- **What it does:** holds a plastic junction box on the rear glass of a solar module and keeps water out from below, to IP68.
- **Datum:** axis of the 10 mm lead hole in the glass; x toward the cable exit.
- **Box underside:** 109.8 x 38.8 mm with 3.9 mm corners, centred on the axis. It has a 12 mm square window on the axis, where live ribbons rise within 4 mm of the centre, and a 7 mm hole at x = 41. Both are later filled with liquid potting from above.
- **Cable hood:** continues the underside, 13.2 mm wide, to x = 66. A clamp closes it from below, from x = 52.1 to 66.1, leaving a seam along each side at y = ±5.
- **Height:** 1.8 mm is left for this part and for clearance to the stacked module behind.
- **Load:** the box hangs under the glass and weighs about 1 N. Plastic and glass expand differently from -40 to +85 °C, for 30 years.
- **Production:** automatic line, 2,000,000 a year.

Sealing decides the outline, since the load is tiny: 1 N on some 4250 mm². The bed therefore covers the underside of the box up to its window, including the 7 mm hole, which would otherwise let the potting run out.

It also runs on under the hood as a 13.4 mm wide tongue to x = 66.1. That covers both clamp seams along their length, with about 1.6 mm of hood wall to bond to on each outer side. A bed that stopped at the box's end would leave the seams open to water from below.

The material is silicone, dispensed wet and cured in place, so it needs no tool of its own shape. It stays elastic and can shear as the box and glass change length by different amounts.

The layer is 0.8 mm thick. That is above the 0.5 mm or so that dispensing needs, and leaves 1.0 mm of the height free. A 12 mm square opening matches the box's window and keeps the bed clear of the ribbons and the lead hole.

The part in build123d (millimetres):

```python
"""End bed. Runs on under the hood and seals the clamp's seam from below."""

from math import radians, tan
from build123d import *

BOX_L = 110
BOX_W = 39
BOX_R = 4
BOX_WALL = 1.8
DRAFT = 1
BED_T = 0.8
WINDOW = 12
SEAT_Z = 4.4
TERMINAL_T = 0.8
TERMINAL_TOP = SEAT_Z + TERMINAL_T
CORE_D = 2.4
CABLE_Z = PARTING_Z = TERMINAL_TOP + CORE_D / 2
CLAMP_W = 9.8
HOOD_L = 12
HOOD_X, HOOD_W = (BOX_L - BOX_WALL + HOOD_L) / 2, CLAMP_W + 2 * BOX_WALL
ON_FLOOR = (Align.CENTER, Align.CENTER, Align.MIN)


def box_outline(z, inset=0):
    """The box's drafted outline at a height."""
    inset += (PARTING_Z - z) * tan(radians(DRAFT))
    with BuildSketch(Plane.XY.offset(z)) as outline:
        RectangleRounded(BOX_L - 2 * inset, BOX_W - 2 * inset, BOX_R - inset)
    return outline.sketch


def make_box_bed():
    with BuildPart() as bed:
        extrude(box_outline(0), BED_T)
        with BuildSketch():
            RectangleRounded(WINDOW, WINDOW, BOX_R / 2)
        extrude(amount=BED_T, mode=Mode.SUBTRACT)
    return bed.part


with BuildPart() as bed:
    add(make_box_bed())
    with Locations((HOOD_X, 0)):
        Box(HOOD_L, HOOD_W, BED_T, align=ON_FLOOR)

result = bed.part
```
